Two preloaded bearings hold the upper end of a robot's tool shaft in a moving carriage. This part keeps their outer rings in the seat. Datum: shaft axis.

- Bearings 37 mm outside. On them lies a shim ring, 31 inside and 36.8 outside, which stands 0.1 mm out of the seat.
- The shaft's lock nut, 30 mm across, turns in the middle and rises above the seat.
- Carriage: M3 threads, 7 deep, on 45 mm from 45°. Its top is 43 mm square there, and a wall rises at x = +22.5.
- When the tool presses a part in, up to 500 N pushes the rings upward.
- Screw heads may not stand out.
- Quantity: 150 a year.

The cap must press on the shim and nothing else. Its hole is 32.5 mm: that leaves 1.25 mm round the turning nut and still covers 2.1 mm of the shim.

The load is small. Each of four screws takes 125 N, about 5 mm outside the shim's middle. On a strip 15 mm wide and 3 mm thick this bends with some 30 MPa, well within 5052. Tightening bends the cap more, because it rests on the shim and not on the carriage. The usual 1.2 N m draws an M3 screw with about 2 kN, which by the same sum is over 400 MPa, and 5052-H32 yields at about 160. So the screws get only 0.3 N m, and thread lock. That is about 500 N each and some 120 MPa, and it clamps the rings with 2 kN, four times the press load. The same 3 mm hold an M3 countersink, 1.7 mm deep, so the heads end flush.

A flat plate with five holes is laser cut, and its countersinks are drilled in a jig. It needs no turned spigot, because the screws place it closely enough. Its outline repeats the carriage's top, 43 mm square with R7 corners, and passes the rising wall by 1 mm.

Since the shim stands 0.1 mm proud, the cap touches it before the carriage, and the rings are always clamped.

The model, in CadQuery:

```python
"""Quill cap."""

import math
import cadquery as cq

CLEAR = {3: 3.4, 4: 4.5, 5: 5.5, 6: 6.6, 12: 13.5}
SINK = 2.24  # ISO 10642: head over thread


def ring(d, n, start=0, x=0):
    """n places on a circle of diameter d round (x, 0)."""
    turns = [math.radians(start + 360 * k / n) for k in range(n)]
    return [(x + d / 2 * math.cos(t), d / 2 * math.sin(t)) for t in turns]


LIFT_CAP_T = 3
CARRIAGE_NOSE = 43
CARRIAGE_R = 7
QUILL_CAP_HOLE, QUILL_CAP_SCREWS = 32.5, ring(45, 4, 45)

cap = (
    cq.Workplane("XY")
    .rect(CARRIAGE_NOSE, CARRIAGE_NOSE)
    .extrude(LIFT_CAP_T)
    .edges("|Z")
    .fillet(CARRIAGE_R)
    .faces(">Z")
    .workplane(origin=(0, 0, LIFT_CAP_T))
    .hole(QUILL_CAP_HOLE)
    .faces(">Z")
    .workplane(origin=(0, 0, LIFT_CAP_T))
    .pushPoints(QUILL_CAP_SCREWS)
    .cskHole(CLEAR[3], SINK * 3, 90)
)

result = cap
```
